Cables pass through the hollow input shaft of a robot's elbow reducer. That shaft turns at up to 3,100 rpm, while the cables stand nearly still. We need a guard between them.

Measured from the reducer's output face: the shaft has a 21 mm bore and ends 69 mm behind the face. In front of the face lies the arm's wall, 6 mm thick, with a 20.5 mm hole and, on the reducer's side, a recess of 27 mm diameter and 2 mm depth. The guard must stay with the arm and not turn with the shaft. The cable bundle is 15 mm across, with a 2 mm earth lead that stands 0.9 mm out from its side, and twists slowly as the elbow bends. Dry, indoors, no lubrication. One per robot, 100 a year.

There are only 3 mm of radius between bundle and shaft, and they must hold two gaps and a wall. I give the sleeve a 17 mm bore, a 1.5 mm wall and a 20 mm outside diameter. That leaves 1 mm round the bundle, but only 0.1 mm over the earth lead, and 0.5 mm to the spinning shaft. Bundle and lead together are 15.9 mm across, so they still pass the bore with 1.1 mm of play.

Acetal is smooth on cable jackets, runs dry and turns cleanly at this wall. If the shaft ever touches it, neither is harmed at once.

A flange of 26.8 × 1.95 mm lies in the arm's recess and is shut in by the reducer's face, so the sleeve needs no screw. It reaches 2 mm past the shaft's rear end and 1 mm past the arm's wall, so no cable meets a metal edge. Both mouths of the bore are chamfered by 0.8 mm.

The model, in CadQuery:

```python
"""Elbow sleeve."""

import cadquery as cq

HOLLOW, TAIL = 21, 69
BORE, FLANGE_D, NOSE = 17, 27, 7
SLEEVE_FLANGE = 2


def sleeve_profile():
    """From the nose to the far end. The flange is shut in between the reducer's output and the link."""
    r, rim, bore, end, thick = HOLLOW / 2 - 0.5, FLANGE_D / 2 - 0.1, BORE / 2, -TAIL - 2, SLEEVE_FLANGE - 0.05
    outside = [(r, NOSE), (r, thick), (rim, thick), (rim, 0), (r, 0), (r, end)]
    inside = [(bore + 0.8, NOSE), (bore, NOSE - 0.8), (bore, end + 0.8), (bore + 0.8, end)]
    return outside, inside


outside, inside = sleeve_profile()

result = (
    cq.Workplane("XZ")
    .polyline(outside + inside[::-1])
    .close()
    .revolve(360, (0, 0, 0), (0, 1, 0))
)
```
